Panel fitters mark each relay socket with its circuit number, on a plate that can be taken off and replaced.
- Writing area: at least 30 x 7 mm, facing up, marked before fitting.
- It sits at the top of an end face. Datum: the sunk face of that end, the tops of its ribs, and the socket's middle. The ribs stand 1.4 mm out from the sunk face. Their tops are bevelled by 0.8 mm in front, which leaves flats 0.5 mm deep up to the wall behind them, 0.1 mm out from the sunk face.
- Two vertical dovetail grooves in the sunk face, 9.2 mm either side of the middle: mouth 1.1, root 2, depth 1 mm, with straight sides for the first 0.3 mm. They have this size at the socket's top, 0.9 mm above the rib tops, where they are open. They run 7.6 mm down from the rib tops and narrow by 0.5° a side.
- Wires leave the face 14 mm below the rib tops; keep clear of them.
- It must hold by hand pressure alone, despite moulding tolerances, and be flame retardant.
- 200,000 a year.

A plate of 33.6 x 8.6 mm gives the writing area with a margin. At 1.2 mm thick it moulds easily in flame-retardant PA6, unfilled, so that small features can crush without cracking.

The plate rests on the flats of the rib tops and overhangs them by 8.1 mm, and the ribs' fronts by 7.3 mm. Two legs go 4.5 mm down into the grooves, with the same draft and the same dovetail section, set in by 0.1 mm all round. A leg of the groove's full section would be loose or tight depending on the moulding: if leg and groove are each 0.05 mm off in width the wrong way, their tapered faces meet as soon as the leg enters, 5.4 mm before the plate is down, and a hand won't seat it. Set in, the leg still has 0.05 mm free on each side in that case.

A ridge on each flank takes up the clearance. Measured across the groove, its crest lies 0.1 mm beyond the groove's flank, so it is crushed by 0.15 mm in the tightest of these fits and still by 0.05 mm in the loosest. The ridges are kept to the leg's top 2 mm, so that only they are crushed, and only at the end of the push. Their lower ends slope, so that they don't catch on the groove's edge. On the slanting flanks they also press the leg inward; the plate's edge, which meets the wall behind the flats, keeps it from going deeper and coming loose.

Under the overhang, in front of each leg, a gusset 0.9 mm thick runs 4 mm out and 4 mm down. It ties the leg to the plate, which otherwise would join it only along a narrow edge. Legs and gussets end well above the wires.

The part in OpenSCAD (millimetres):

```openscad
// Label tag, drawn in its place on the socket: x from the socket's other end, y from its middle, z up from its underside.
// The sunk face is at x = 76.1 and the rib tops are at z = 32.6.

$fn = 96;

LENGTH = 77.5;
HEIGHT = 33.5;
DRAFT = 0.5;
EDGE = 0.4;
PLAY = 0.1;
PITCH = 6.15;
PANEL_X = 1.4;
RIB_TOP = 32.6;
DOVETAIL = [1.1, 2, 0.3, 1];  // mouth, root, neck, depth
DOVETAIL_Y = 1.5 * PITCH;
RIB = 0.9;
TAG_L = 8.6;
TAG_W = 33.6;
TAG_T = 1.2;
TAG_LEG = 4.5;
TAG_GUSSET = 4;
TAG_RIDGE = 0.1;  // past the groove's flank
RIDGE_L = 2;
RIDGE_LEAD = 0.5;
SIDES = [1, -1];

eps = 0.01;
edge = LENGTH - PANEL_X + PLAY;

// The outward normal of the edge from a to b of a counterclockwise plan
function normal(a, b) = [b.y - a.y, a.x - b.x] / norm(b - a);

// A counterclockwise plan with every edge moved inward by d
function inset(plan, d) = let (n = len(plan)) [
    for (i = [0 : n - 1])
        let (
            u = normal(plan[(i + n - 1) % n], plan[i]),
            v = normal(plan[i], plan[(i + 1) % n])
        )
        plan[i] - d * (u + v) / (1 + u * v)
];

// The plan of a tag groove, with the middle of each flank moved outward by ridge
function dovetail(ridge = 0) =
    let (
        mouth = DOVETAIL[0],
        root = DOVETAIL[1],
        neck = DOVETAIL[2],
        depth = DOVETAIL[3],
        half = [
            [-0.5, mouth / 2],
            [neck, mouth / 2],
            [(neck + depth) / 2, (mouth + root) / 4 + ridge],
            [depth, root / 2]
        ]
    )
    [
        for (p = half) [LENGTH - PANEL_X - p.x, p.y],
        for (i = [3 : -1 : 0]) [LENGTH - PANEL_X - half[i].x, -half[i].y]
    ];

// The plan of a leg's two crush ridges, joined through the leg, with their feet inside it
function ridges(reach) =
    let (
        foot = inset(dovetail(), 2 * PLAY),
        crest = dovetail(reach)
    )
    [for (i = [1 : 6]) i == 2 || i == 5 ? crest[i] : foot[i]];

// A plan extruded down from z0 to z1 with draft, full size at z0
module drafted(plan, z0, z1) {
    n = len(plan);
    low = inset(plan, (z0 - z1) * tan(DRAFT));
    polyhedron(
        points = [
            for (p = low) [p.x, p.y, z1],
            for (p = plan) [p.x, p.y, z0]
        ],
        faces = [
            [for (i = [0 : n - 1]) i],
            [for (i = [n - 1 : -1 : 0]) n + i],
            for (i = [0 : n - 1])
                let (j = (i + 1) % n) [i, n + i, n + j, j]
        ]
    );
}

module plate() {
    hull()
        for (x = [edge + EDGE, edge + TAG_L - EDGE], side = SIDES)
            translate([x, side * (TAG_W / 2 - EDGE), RIB_TOP])
                cylinder(h = TAG_T, r1 = EDGE, r2 = EDGE - TAG_T * tan(DRAFT));
}

module gusset() {
    translate([edge, 0, RIB_TOP])
        rotate([90, 0, 0])
            linear_extrude(RIB, center = true)
                polygon([[0, eps], [0, -TAG_GUSSET], [TAG_GUSSET, 0], [TAG_GUSSET, eps]]);
}

union() {
    plate();
    // Dovetail legs, tight over their ridges, with gussets under the plate
    for (side = SIDES)
        translate([0, side * DOVETAIL_Y, 0]) {
            drafted(inset(dovetail(), PLAY), HEIGHT, RIB_TOP - TAG_LEG);
            // Ridges at the leg's top, sloping back into it at their lower ends
            hull() {
                drafted(ridges(TAG_RIDGE), HEIGHT, HEIGHT - RIDGE_L + RIDGE_LEAD);
                drafted(ridges(-2 * PLAY), HEIGHT, HEIGHT - RIDGE_L);
            }
            gusset();
        }
}
```
